A soldering head of 10.5 kg hangs on this part, which rides along a bridge on four guide blocks and passes a fixed dust cover. From the centre of the blocks' top faces, the blocks sit at x = ±30 and z = ±25.5 mm, each with two M4 threads 26 mm apart in z and 6 mm deep; the cover fills z = ±38.5 between 10 and 14 mm ahead, and the head's flat back lies 18 mm ahead, with M4 screws at (±43, ±44) and 4 mm dowels at (-8, ±44). A belt clamp fixes behind it on two M4 screws 10 mm apart, centred at x = 22 or -22, a buffer rod screws into either end on an M4 stud 4 mm ahead of the blocks, the head's weight acts up to 88 mm ahead, and 400 are needed a year.

The head must be held from in front of a cover that never moves, so the part has to reach round it. An 8 mm plate lies on the blocks, 2 mm behind the cover, and two ribs pass above and below it with 1.5 mm to spare.

The ribs are 8 mm thick and end 18 mm ahead. Their M4 threads and dowel holes sit centrally, with 2 mm of metal on each side. At the head's back the weight's moment, 103 N x 70 mm = 7.2 N m, pulls about 41 N on each upper head screw. The outer block screws lie only 5.5 mm from that line, so the plate hardly bends.

Those screws run partly under the ribs, so 8 mm driver passages are cut through. Clamp holes at both x = 22 and -22 let one part serve the left or the right head, whose belts clamp on opposite sides. Milling from 6061-T6 gives flat, parallel seats; the metal stays bare.

The part in build123d (millimetres):

```python
"""X carriage."""

from itertools import product as combinations
from build123d import *

X, Y, Z = Vector(1, 0, 0), Vector(0, 1, 0), Vector(0, 0, 1)
LEFT, RIGHT = -1, 1
SIDES = (LEFT, RIGHT)
CUT = Mode.SUBTRACT


def pair(half, middle=0):
    return (middle - half, middle + half)


def grid(*axes):
    """Every point that the given coordinates make; each is one number or several."""
    return list(combinations(*(a if isinstance(a, (tuple, list)) else (a,) for a in axes)))


CLEAR = {3: 3.4, 4: 4.5, 5: 5.5, 6: 6.6, 8: 9}
COUNTERBORE = {3: 6.5, 4: 8, 5: 10, 6: 11}
SINK = {3: 3.5, 4: 4.5, 5: 5.5, 6: 7}
HEAD_DOWEL = (4, 12)
DOWEL_FIT = 0.02
EG15 = dict(rail=(15, 12.5, 60, 4, 7.5, 5.3), block=(40, 34, 24, 4.5), holes=grid(0, pair(13), 24), screw=4, deep=6)
CLAMP_HOLES = pair(5)
BEAM_Y = 528
X_RAIL_Z = pair(25.5)
X_BLOCKS = pair(30)
X_CLAMP_X = 22
BUMPER_Y = 500
CARRIAGE_Y, CARRIAGE_T, CARRIAGE_DEEP = BEAM_Y - EG15["block"][2], 8, 18
CARRIAGE_SCREWS = [(x, -CARRIAGE_T, z + v) for x, z in grid(X_BLOCKS, X_RAIL_Z) for _, v, _ in EG15["holes"]]
HEAD_BOLTS, HEAD_DOWELS = grid(pair(43), pair(44)), grid(-8, pair(44))
HEAD_HALF = 51


def frame(origin, z=Z, x=None):
    return Plane(origin, x_dir=x, z_dir=z).location


def block(x, y, z, mode=Mode.ADD):
    """A box between two values on each axis."""
    with Locations((min(x), min(y), min(z))):
        Box(*(abs(b - a) for a, b in (x, y, z)), align=Align.MIN, mode=mode)


def bosses(points, way, d, length, mode=Mode.ADD):
    with Locations(*(frame(p, way) for p in points)):
        Cylinder(d / 2, length, align=(Align.CENTER, Align.CENTER, Align.MIN), mode=mode)


def holes(points, way, d, depth):
    bosses(points, way, d, depth, CUT)


def counterbores(points, way, screw, depth, sink=None):
    holes(points, way, CLEAR[screw], depth)
    holes(points, way, COUNTERBORE[screw], sink or SINK[screw])


def tight(dowel):
    return round(dowel[0] - DOWEL_FIT, 2)


def front(y):
    """The plane of x and z at a depth; it looks forward."""
    return Plane.XZ.offset(-y)


def on(plane, points):
    return [plane.from_local_coords(tuple(p)) for p in points]


with BuildPart() as carriage:
    block(pair(HEAD_HALF), (-CARRIAGE_DEEP, 0), pair(48))
    block(pair(HEAD_HALF), (-CARRIAGE_DEEP, -CARRIAGE_T), pair(40), CUT)
    counterbores(CARRIAGE_SCREWS + [(x + u, -CARRIAGE_T, 0) for x in pair(X_CLAMP_X) for u in CLAMP_HOLES], Y, 4, CARRIAGE_T)
    holes(CARRIAGE_SCREWS, -Y, COUNTERBORE[4], CARRIAGE_DEEP)
    holes(on(front(-CARRIAGE_DEEP), HEAD_BOLTS), Y, 4, 10)
    holes(on(front(-CARRIAGE_DEEP), HEAD_DOWELS), Y, tight(HEAD_DOWEL), 8)
    for side in SIDES:
        holes([(side * HEAD_HALF, BUMPER_Y - CARRIAGE_Y, 0)], X * -side, 4, 10)

result = carriage.part
```
